- A chess rook for a board that moves its men by magnets from below.
- Sole: a felt disc 22 mm in diameter and 0.5 mm thick, over a magnet of 8 × 3 mm on the axis, bedded in epoxy.
- Squares are 50 mm; men of up to 24 mm have to slip between two neighbours.
- It must be known as a rook at a glance, from above as well as from the side. Pawns are 54 mm high, the king 83 mm.
- Dragged at 200 mm/s by some 0.17 N at the foot; at most 20 g complete.
- Handled, and now and then dropped on a wooden floor.
- 1,000 a year, in pale wood.

A rook is known by its battlements, and a player looks down on them. So the head is the widest part above the foot, 17.8 mm across, with a cup 12 mm wide and 3 mm deep in its top. Six notches, 2.2 mm wide and as deep as the cup, cut the rim into blocks. Each is about 4 mm wide inside, 7 mm outside and nearly 3 mm thick, stout enough in beech for a fall.

The body is turned and the notches are then milled. It is 59 mm high, between pawn and king. The stem tapers only to 12.4 mm, which makes it look like a tower.

The foot is 23.6 mm across and leaves 26.4 mm between two neighbours. Its weight lies low, where the pull acts. A pocket of 8.2 × 3.1 mm takes magnet and epoxy; it and the sole stay free of oil, so that glue holds.

CAD program (CadQuery, mm):

```python
"""White rook."""

import math
import cadquery as cq

MAGNET_POCKET = (8.2, 3.1)
MAN_FOOT = [(11.4, 0, 0), (11.8, 3.6, 2), (11.3, 6, -0.6), (11.8, 9.5, 8), (8.1, 19, -0.6), (8.7, 20.7, 1)]
MEN = {
    "rook": MAN_FOOT + [(7.2, 23.2, -1.2), (6.2, 49.3, -1), (8.7, 52.2, 1.6), (8.9, 58.4, 0.6), (0, 59, 0)],
}
ROOK_CUP_D, ROOK_NOTCH, ROOK_NOTCHES = 12, (2.2, 3), 6


def outline(rows):
    """The beads and coves of the rows, joined by tangents: (start, end) for a line, (start, middle, end, rounding) for an arc."""
    circles = [((r - rounding, z), rounding) for r, z, rounding in rows]
    at = lambda k, way: (circles[k][0][0] + circles[k][1] * math.sin(way), circles[k][0][1] - circles[k][1] * math.cos(way))
    ways = [math.atan2(b[1] - a[1], b[0] - a[0]) + math.asin((ra - rb) / math.dist(a, b)) for (a, ra), (b, rb) in zip(circles, circles[1:])]
    ways = [(way + math.pi / 2) % (2 * math.pi) - math.pi / 2 for way in ways] + [math.pi]
    steps = []
    for k in range(1, len(rows)):
        steps.append((at(k - 1, ways[k - 1]), at(k, ways[k - 1])))
        if rows[k][2]:
            steps.append((at(k, ways[k - 1]), at(k, (ways[k - 1] + ways[k]) / 2), at(k, ways[k]), rows[k][2]))
    return steps


def half_section(rows):
    """The face between an outline and its axis."""
    steps = outline(rows)
    first = steps[0][0]
    section = cq.Workplane("XZ").moveTo(*first)
    for step in steps:
        section = section.lineTo(*step[1]) if len(step) == 2 else section.threePointArc(step[1], step[2])
    return section.lineTo(0, first[1]).close()


def turned_man(kind):
    pocket = cq.Workplane("XY").circle(MAGNET_POCKET[0] / 2).extrude(MAGNET_POCKET[1])
    return half_section(MEN[kind]).revolve(360, (0, 0, 0), (0, 1, 0)).cut(pocket)


def make_rook():
    floor = cq.Workplane("XY", origin=(0, 0, MEN["rook"][-1][1] - ROOK_NOTCH[1]))
    cup = floor.circle(ROOK_CUP_D / 2).extrude(ROOK_NOTCH[1])
    notches = floor.polarArray(ROOK_CUP_D / 2, 0, 360, ROOK_NOTCHES).box(
        ROOK_CUP_D, ROOK_NOTCH[0], ROOK_NOTCH[1], centered=(True, True, False)
    )
    return turned_man("rook").cut(cup.union(notches))


result = make_rook()
```
